One piece has to serve in ten places on a bolted toy robot, 500,000 a year in all. As the side of a roller skate it takes M3 axles at 0, 20 and 40 mm from its first hole; the middle one is the ankle pivot, and the floor lies 7.5 mm below the axles. As a front torso rail it has the shoulder pivot at 0, the hip pivot at 40 mm, and M3 screws at 20 and 30 mm; as a rear rail it has M3 screws at 0 and 40 mm only. As a side panel it carries five trim pieces 10 mm apart. A tight pivot can put 0.25 N·m into it, in its own plane. Open positions should take the kit's 4 mm holes where the fits allow, and children from six handle it indoors.

All these jobs fit one row of five holes at 10 mm pitch. At half a million a year it is blanked from coil in a die, in stainless steel 430, and tumbled smooth.

The holes alternate: 3.3 mm at 0, 20 and 40 mm, where axles and pivots need a close fit, and 4 mm between them for the kit's grid. On a rear rail the middle hole is free at 3.3 mm, which still passes the kit's screws. Reversing the strip changes nothing.

Strength in its own plane is ample. At a 4 mm hole the 9.6 × 0.76 mm section has a modulus of about 10.8 mm³, so 250 N·mm gives 23 MPa. As a skate side its lower edge is 4.8 mm below the axles, which leaves 2.7 mm to the floor. The strip is weak across its thickness, and a hard sideways push will bend it.

CAD program (CadQuery, mm):

```python
"""Strip 5."""

import cadquery as cq

PITCH = 10
HOLE = 4
FIT = 3.3  # a hole that turns on its screw or keys a piece on it; it lies under the head or nut
WIDTH = 9.6  # of every strip and bracket
T = 0.76  # all strips and brackets
STRIP_5 = (FIT, HOLE, FIT, HOLE, FIT)
holes = STRIP_5

span = (len(holes) - 1) * PITCH
strip = cq.Workplane("XY").center(span / 2, 0).slot2D(span + WIDTH, WIDTH).extrude(T)
for k, hole in enumerate(holes):
    strip = strip.cut(cq.Workplane("XY").center(k * PITCH, 0).circle(hole / 2).extrude(T))

result = strip
```
